A quadcopter's motor hangs 185 mm from the aircraft's middle, and this part joins it to the body; 1,200 are needed a year, for use in rain. Measured along its axis from that middle, it swings up 90° between cheeks 14.2 mm apart on an M3 cross bolt at 47.5 mm, 1 mm above the axis, and ends in a motor mount whose 14.2 mm bore runs from 148 to 169.4 mm, with upright M2.5 screws at 154.5 and 165.5 mm. Thrust is 9.7 N upward; three 1.8 mm motor leads, 2 mm apart, run inside and bend upward at the root as the arm folds, and a lock slider's 4 mm stem travels underneath from 58.5 to 63.1 mm, with 1 mm spare inward for wear.

The cheeks and the mount's bore call for 14 mm outside. I use phenolic laminate tube with a 12 mm bore, sawn to run from 43.5 to 169 mm. It is light, and its cut edges don't conduct where the leads pass them.

The top is slotted 6.35 mm wide from the root to 54.5 mm. The three leads are 5.8 mm wide together, and need that gap to bend as the arm rises. A second slot underneath, 4.76 mm wide, gives the slider's stem its way.

The worst section is at the bolt, where slot and bolt holes leave about 65 mm³ of section modulus. Thrust bends it with 9.7 x 137.5 = 1,330 N mm, so the stress is about 20 MPa, against some 80 MPa for the laminate. The holes are drilled in a jig: 3.1 mm for the bolt and 2.6 mm for the mount's screws, which keeps the motor upright when the arm is locked.

The model, in build123d:

```python
"""Arm tube."""

from build123d import *

TUBE_D = 14
TUBE_BORE = 12
TUBE_FROM, TUBE_TO = 43.5, 169
SLEEVE_SCREW_RS = (154.5, 165.5)
CROSS_BOLT_R = 47.5
CROSS_BOLT_RISE = 1
CROSS_BOLT_HOLE = 3.1
LOCK_PULL = 4.6
LOCK_RESERVE = 1
SLIDER_R = 58.5
LEAD_SLOT, LEAD_SLOT_TO, SLIDER_SLOT = 6.35, 54.5, 4.76  # in the tube's top and underside
Y = Vector(0, 1, 0)
Z = Vector(0, 0, 1)


def facing(point, way, across=None):
    """A place at the point whose z axis points that way."""
    return Location(Plane(origin=point, x_dir=across, z_dir=way))


TUBE_HOLES = [((CROSS_BOLT_R, 0, CROSS_BOLT_RISE), Y, CROSS_BOLT_HOLE), *[((r, 0, 0), Z, 2.6) for r in SLEEVE_SCREW_RS]]
SLIDER_WAY = (SLIDER_R - LOCK_RESERVE, SLIDER_R + LOCK_PULL)

with BuildPart() as tube:
    with BuildSketch(Plane.YZ.offset(TUBE_FROM)):
        Circle(TUBE_D / 2)
        Circle(TUBE_BORE / 2, mode=Mode.SUBTRACT)
    extrude(amount=TUBE_TO - TUBE_FROM)
    for at, way, d in TUBE_HOLES:
        with Locations(facing(at, way)):
            Cylinder(d / 2, 2 * TUBE_D, mode=Mode.SUBTRACT)
    with BuildSketch():  # the leads bend in here as the arm folds
        with Locations((TUBE_FROM, 0)):
            SlotOverall(2 * (LEAD_SLOT_TO - TUBE_FROM), LEAD_SLOT)
    extrude(amount=TUBE_D, mode=Mode.SUBTRACT)
    with BuildSketch():  # way for the lock's slider
        SlotCenterPoint((sum(SLIDER_WAY) / 2, 0), (SLIDER_WAY[1], 0), SLIDER_SLOT)
    extrude(amount=-TUBE_D, mode=Mode.SUBTRACT)

result = tube.part
```
